A crawler's side frame is a channel whose inner wall, 8 mm thick, stops too high to hold the ground rollers; this part continues that wall downwards. Take the rear end of the wall's lower edge as datum. The edge runs 1,175 mm forward, and four M16 roller bolts cross the wall 75, 340, 605 and 870 mm forward and 53 mm below it. One roller can load its bolt here with 7.4 kN. The ground is 180 mm below the edge, and 90 mm of that must stay free. With the front wheel drawn right back, the track's inner face curves up round a point 1,055 mm forward and 64 mm above the datum, at a radius of 178 mm. The part works in mud and stones. We need 400 a year.

This is a flat plate that continues a welded wall, so I take S355 in the wall's own 8 mm, laser-cut with its holes and welded along the top edge. At 400 a year a press tool has no place.

The plate is 77 mm deep. That leaves 24 mm below the bolt axes, enough for a 30 mm washer to lie fully on steel, and 103 mm above the ground. The holes are 17.5 mm, for M16 with some weld distortion. If a bolt slips into bearing, 7.4 kN on 16 × 8 mm is 58 MPa.

The front end cannot keep the full depth. At 1,175 mm forward the drawn-back track rises to about 67 mm below the top edge, and a 77 mm plate would touch it. The lower edge therefore slopes up over the last 155 mm and leaves 8 mm at the nose, about 38 mm clear of the track.

CAD program (build123d, mm):

```python
"""Inner skirt. x runs to the rear and y up from the ground; the datum, the rear end of the wall's lower edge, is at x = 430, y = 180."""

from build123d import *

ROLLER_FIRST_X, ROLLER_PITCH, ROLLERS = -440, 265, 4
TREAD_H = 38
HORN_H = -34
FRAME_T = 8
FRAME_BOTTOM = 103
NOSE_X = -745
TAIL_X = 430
NOSE_Z, NOSE_RUN = 172, 155
SKIRT_TOP = 180  # the wall's lower edge: the press brake can't close a deeper U, so this plate is welded on below
ROLLER_D = 110
ROLLER_X = [ROLLER_FIRST_X + k * ROLLER_PITCH for k in range(ROLLERS)]
ROLLER_Z = TREAD_H - HORN_H + ROLLER_D / 2
CLEAR = {6: 6.6, 8: 9, 10: 11, 12: 13.5, 16: 17.5}


def outline(points, plane=Plane.XY):
    """A closed sketch; a third number is that corner's radius."""
    turn = sum(a[0] * b[1] - a[1] * b[0] for a, b in zip(points, [*points[1:], points[0]]))
    with BuildSketch() as sketch:
        Polygon(*[p[:2] for p in points[::1 if turn > 0 else -1]], align=None)
        for p in points:
            if len(p) == 3:
                fillet(sketch.vertices().sort_by_distance((p[0], p[1], 0))[0], p[2])
    return plane * sketch.sketch


with BuildPart() as skirt:
    extrude(outline([(NOSE_X + NOSE_RUN, FRAME_BOTTOM), (TAIL_X, FRAME_BOTTOM), (TAIL_X, SKIRT_TOP), (NOSE_X, SKIRT_TOP), (NOSE_X, NOSE_Z)]), FRAME_T / 2, both=True)
    with Locations(*[(x, ROLLER_Z) for x in ROLLER_X]):
        Hole(CLEAR[16] / 2)

result = skirt.part
```
